A calf support swings from the right of a machine's arm to the left. This part reaches from a cross beam to the upright hinge pin. Distances run from the ankle axis toward the patient; heights are from the same axis.

- Beam: top at 24 mm high, from 73 to 92 mm out, with two M6 threads at 82.5 mm, 13 mm either side of centre.
- Hinge pin: 12.04 mm, pressed in, upright at 205 mm. Its head seats at 38 mm high.
- The swinging link bears from below at 18 mm high. An 8 mm dowel, 14 mm from the pin, stands 10 mm above the link.
- The link drops 8 mm to swing half a turn past the patient's side, and must lock at both ends.
- Load: 300 N down, 150 mm to one side and up to 290 mm out.
- Touched by hand. 200 a year.

The load bends the part and twists it too: at 114 mm out, 300 x 176 gives 53 N m of bending, and the side offset 45 N m of twist. A solid 42 x 20 mm section sees about 19 MPa and 11 MPa from these, so 6061-T6, milled from block and anodised, is stiff and easily strong enough.

At the beam the part rises to 55 mm, with the screw heads sunk to 43. The seat is only 19 mm long, so the load prises at the two M6 screws with about 3 kN each, more on one side with the twist. They need full tightening.

The lock is in the underside. A half-circle groove, 8.4 mm wide and 2.5 mm deep, guides the lowered dowel, which still reaches 2 mm into it. At each end an 8.05 mm hole goes 10.5 mm deep; raising the link puts the dowel in and stops the swing.

Hands touch the part, and square milled edges would be sharp, so the outer rims of the top, the underside and the raised end are chamfered 0.5 mm. Along the top the chamfer stops at the raised end, which is in the cutter's way. The last 4 mm of edge beside each of its rounded corners are broken with a file before the part is anodised.

The model, in CadQuery:

```python
"""Knuckle arm. The link's dowel runs in the curved groove, and rises into the hole at either end. The ankle axis is x, and the patient is toward -y."""

import cadquery as cq

KNUCKLE = 205
YOKE_HALF = 24
BEAM_R = (73, 92)
LINK_W, LINK_Z, LINK_ROOT, LINK_SCREW_X = 42, (18, 38), (114, 55), 13
KNUCKLE_D = 12
SWING_STOP = 14
SWING_DOWEL = (8, 24)
SWING_DROP = 8
RIM = 0.5  # chamfer of the outer edges, which hands touch

CLEAR = {3: 3.4, 4: 4.5, 5: 5.5, 6: 6.6, 8: 9}

LINK_SCREWS = [(s * LINK_SCREW_X, -sum(BEAM_R) / 2) for s in (-1, 1)]
LINK_SEAT = 43
SWING_GROOVE = (SWING_DOWEL[0] + 0.4, 2.5)
SWING_LOCK = SWING_DOWEL[0] + 0.05

half = LINK_W / 2
root_length = LINK_ROOT[0] - BEAM_R[0]
root_y = -(LINK_ROOT[0] + BEAM_R[0]) / 2

arm = (
    cq.Workplane("XY", origin=(0, 0, LINK_Z[0]))
    .moveTo(-half, -KNUCKLE)
    .threePointArc((0, -KNUCKLE - half), (half, -KNUCKLE))
    .lineTo(half, -BEAM_R[0])
    .lineTo(-half, -BEAM_R[0])
    .close()
    .extrude(LINK_Z[1] - LINK_Z[0])
    .edges("|Z and >Y")
    .fillet(4)
    .faces("<Z or >Z")
    .edges()
    .chamfer(RIM)
)

# under the raised end the sides stay flush: the top's chamfer stops there
flush = (
    cq.Workplane("XY", origin=(0, root_y, LINK_Z[1] - 2 * RIM))
    .box(LINK_W, root_length, 2 * RIM, centered=(True, True, False))
    .edges("|Z and >Y")
    .fillet(4)
)
raised = (
    cq.Workplane("XY", origin=(0, root_y, LINK_Z[1]))
    .box(LINK_W, root_length, LINK_ROOT[1] - LINK_Z[1], centered=(True, True, False))
    .edges("|Z")
    .fillet(4)
    .faces(">Z")
    .edges()
    .chamfer(RIM)
)
beam = cq.Workplane("XY", origin=(0, -BEAM_R[1] - 0.1, YOKE_HALF - 20)).box(
    2 * LINK_W, 40, 20, centered=(True, False, False)
)
arm = arm.union(flush).union(raised).cut(beam)  # sits on the beam

# pin hole, with a lead-in for the pin
arm = (
    arm.copyWorkplane(cq.Workplane("XY", origin=(0, 0, LINK_Z[1])))
    .pushPoints([(0, -KNUCKLE)])
    .cskHole(KNUCKLE_D, KNUCKLE_D + 1, 90)
)

arm = (
    arm.copyWorkplane(cq.Workplane("XY", origin=(0, 0, LINK_ROOT[1])))
    .pushPoints(LINK_SCREWS)
    .cboreHole(CLEAR[6], 11, LINK_ROOT[1] - LINK_SEAT)
)

# swing groove, and the hole at either end
groove_r = SWING_GROOVE[0] / 2
inner, outer = SWING_STOP - groove_r, SWING_STOP + groove_r
knuckle_bottom = cq.Workplane("XY", origin=(0, -KNUCKLE, LINK_Z[0]))
arm = (
    arm.copyWorkplane(knuckle_bottom)
    .moveTo(-outer, 0)
    .threePointArc((0, -outer), (outer, 0))
    .threePointArc((SWING_STOP, groove_r), (inner, 0))
    .threePointArc((0, -inner), (-inner, 0))
    .threePointArc((-SWING_STOP, groove_r), (-outer, 0))
    .close()
    .cutBlind(SWING_GROOVE[1])
)
arm = (
    arm.copyWorkplane(knuckle_bottom)
    .pushPoints([(s * SWING_STOP, 0) for s in (-1, 1)])
    .circle(SWING_LOCK / 2)
    .cutBlind(SWING_GROOVE[1] + SWING_DROP)
)

result = arm
```
